A gearmotor of 1.8 kg drives a trolley's rear axle by toothed belt, and this part hangs the motor under a frame rail. Taking the shaft's axis at the motor's front face as datum, the motor has a 50 mm pilot, 3 mm high, and four M5 threads on a 70 mm circle. The rail runs square to the shaft, its underside 65 mm above the axis, with T-slots for M5 nuts at 59 and 79 mm in front of the face. The belt runs 25 mm in front and pulls along the rail with up to 630 N; it has to be tightened on assembly, and 20 sets are built a year.

Motor face and rail lie at right angles, so one bend in a 5 mm sheet of 5052-H32 joins them. Laser and press brake need no tool of their own for 20 pieces. The inside radius is 7 mm, and all holes lie well clear of the bend.

The upright plate is 70 mm wide, with a 50.3 mm hole that centres the motor on its pilot. The belt's pull runs parallel to this plate, the way it is stiffest.

The foot has four plain holes, in line with the two slots and 48 mm apart along the rail. With the screws loose, the whole bracket slides along the slots to tighten the belt, so it needs no slots itself. The pull's moment, 630 N x 65 mm = 41 N m, tips the 70 mm foot about one end and puts about 350 N on each of the two screws farther from it.

CAD program (CadQuery, mm):

```python
"""Travel bracket. Origin on the shaft's axis at the motor's front face; y points up to the rail, z forward along the shaft."""

import cadquery as cq

CELL = 20
CROSS_Z = 160
FRAME_TOP = CROSS_Z + CELL  # the rail's underside, from the floor
UPPER_X = 190
TYRE_D = 230
AXLE_Z = TYRE_D / 2
TRAVEL_X = 121
TRAVEL_PCD = 70
TRAVEL_T = 5
TRAVEL_FOOT_HOLES = [(UPPER_X + x - TRAVEL_X, y) for x in (-10, 10) for y in (-24, 24)]
TRAVEL_PILOT = 50
CLEAR = {1.6: 1.8, 2.5: 2.9, 3: 3.4, 4: 4.5, 5: 5.5, 6: 6.6, 8: 9, 10: 11}


def make_travel_bracket():
    rise, r = FRAME_TOP - AXLE_Z, 7
    bend = TRAVEL_T + r
    top = UPPER_X + CELL - TRAVEL_X
    bracket = (
        cq.Workplane("YZ")
        .moveTo(-36, 0)
        .lineTo(rise - bend, 0)
        .tangentArcPoint((rise, bend), relative=False)
        .lineTo(rise, top)
        .lineTo(rise - TRAVEL_T, top)
        .lineTo(rise - TRAVEL_T, bend)
        .tangentArcPoint((rise - bend, TRAVEL_T), relative=False)
        .lineTo(-36, TRAVEL_T)
        .close()
        .extrude(35, both=True)
    )
    pilot = cq.Workplane("XY").circle((TRAVEL_PILOT + 0.3) / 2).extrude(TRAVEL_T)
    motor_holes = (
        cq.Workplane("XY")
        .polarArray(TRAVEL_PCD / 2, 45, 360, 4)
        .circle(CLEAR[5] / 2)
        .extrude(TRAVEL_T)
    )
    foot_holes = (
        cq.Workplane("XZ", origin=(0, rise, 0))
        .pushPoints([(y, x) for x, y in TRAVEL_FOOT_HOLES])
        .circle(CLEAR[5] / 2)
        .extrude(TRAVEL_T)
    )
    return bracket.cut(pilot).cut(motor_holes).cut(foot_holes)


result = make_travel_bracket()
```
